Please design the shaft of a 6,000 rpm servo motor. Positions run rearward from the mounting face, and the output end points the other way.

Output: 12.687 to 12.695 mm across, 31.75 mm long, with a closed seat for a 5 mm key, 20 mm long and 2.5 mm from the end. Front bearing: 17 mm bore, from 3 to 15. The opening round the shaft at the face is 17.6 mm. Rotor cores: 18 mm H7 bore, from 16.5 to 54.5, pushed on from the rear, with one 5 x 5 x 36 key in the middle. Balance weights lie against the cores' ends from radius 10.8 outward. Rear bearing: 12 mm bore, from 60 to 70. The encoder's 8 mm mandrel enters the rear end, at 71, by 10 mm, with a screw tip beyond it.

It carries 5.6 N m in both directions, 111 N sideways at 22.4 mm in front of the face, and 115 N pushing in. Quantity: 12,000 a year.

Diameters fall away from the middle, so that cores and bearings each slide on from their own end. The bar is 420 stainless, turned, then ground on output end, journals and core seat between centres, which keeps them on one axis. Stainless needs no plating that would upset the ground fits.

A 21 mm collar from 15 to 16.5 stops both the front bearing and the cores, and passes inside the balance weights. The core seat is ground to 18.023 to 18.031 mm, so the press fit carries the reversing torque and the key only backs it. Behind it, a 15.5 mm neck ends in the shoulder that passes the 115 N to the rear bearing.

At the front shoulder the side load acts 20.9 mm away and bends 12.69 mm of steel with about 12 MPa. A 1.5 mm blend softens that corner. The rear bore is 8 mm wide and 13 mm deep, and leaves 2 mm of wall under the bearing.

The model, in CadQuery:

```python
"""Shaft."""

import math
import cadquery as cq

SHAFT_D, SHAFT_OUT = 12.69, 31.75  # NEMA 34 half-inch shaft, 12.687 to 12.695
KEY_W, KEY_L, KEY_DEPTH, KEY_FROM_END = 5, 20, 3, 2.5  # closed seat for a 5 mm ISO 773 key
KEY_MID = KEY_FROM_END + KEY_L / 2 - SHAFT_OUT
CENTRE_D = 3.15  # centre hole in the output end
BELL_BACK = 71
FRONT_BEARING_AT = 3
STACK_FRONT = 16.5
REAR_BEARING_AT = 60
LEAD_IN = 0.5
ROOT = 0.4
STACK_L = 38
STACK_MID = STACK_FRONT + STACK_L / 2
CORE_BORE = 18
CORE_KEY_L = 36
FRONT_BEARING = (17, 40, 12)
REAR_BEARING = (12, 32, 10)
SEAT_PRESS = 0.01
CORE_PRESS = 0.03
SHOULDER_AT, SHOULDER_BLEND, COLLAR_ON_SHAFT, NECK_D = -1.5, 1.5, 21, 15.5
MANDREL_D = 8
MANDREL_BORE_L = 13


def lean(depth, draft):
    return depth * math.tan(math.radians(draft))


def outline(points):
    """A polygon; a third number in a point is that corner's radius."""
    corners = [p[:2] for p in points]
    s = cq.Sketch().polygon(corners + corners[:1])
    for p in points:
        if len(p) > 2:
            s = s.vertices(cq.selectors.NearestToPointSelector((p[0], p[1], 0))).fillet(p[2]).reset()
    return s


FRONT_HUB_END = FRONT_BEARING_AT + FRONT_BEARING[2]
STACK_BACK = STACK_FRONT + STACK_L
KEYWAYS = [(SHAFT_D, KEY_MID, KEY_L), (CORE_BORE, STACK_MID, CORE_KEY_L)]  # seat's diameter, middle, length


def shaft_profile():
    """Radius and z from the output end to the encoder end."""
    out, front, core, rear = (d / 2 for d in (SHAFT_D, FRONT_BEARING[0] + SEAT_PRESS, CORE_BORE + CORE_PRESS, REAR_BEARING[0] + SEAT_PRESS))
    collar, neck = COLLAR_ON_SHAFT / 2, NECK_D / 2
    return [(out - LEAD_IN, -SHAFT_OUT), (out, LEAD_IN - SHAFT_OUT), (out, SHOULDER_AT, SHOULDER_BLEND), (front - 0.4, SHOULDER_AT), (front, SHOULDER_AT + 1),
            (front, FRONT_HUB_END, ROOT), (collar, FRONT_HUB_END), (collar, STACK_FRONT), (core, STACK_FRONT, ROOT), (core, STACK_BACK), (core - 0.4, STACK_BACK + 1),
            (neck, STACK_BACK + 1, ROOT), (neck, REAR_BEARING_AT), (rear, REAR_BEARING_AT, ROOT), (rear, BELL_BACK - 0.8), (rear - 0.3, BELL_BACK)]


floor, bore = BELL_BACK - MANDREL_BORE_L, MANDREL_D / 2
half_section = outline([(0, CENTRE_D / 2 / math.tan(math.radians(30)) - SHAFT_OUT), (CENTRE_D / 2, -SHAFT_OUT), *shaft_profile(),
                        (bore + 0.3, BELL_BACK), (bore, BELL_BACK - 0.3), (bore, floor), (0, floor - lean(bore, 31))])
shaft = cq.Workplane("XZ").placeSketch(half_section).revolve(360, (0, 0, 0), (0, 1, 0))

for d, middle, length in KEYWAYS:
    keyway = (
        cq.Workplane("YZ", origin=(d / 2 - KEY_DEPTH, 0, middle))
        .slot2D(length, KEY_W, 90)
        .extrude(d)
    )
    shaft = shaft.cut(keyway)

result = shaft
```
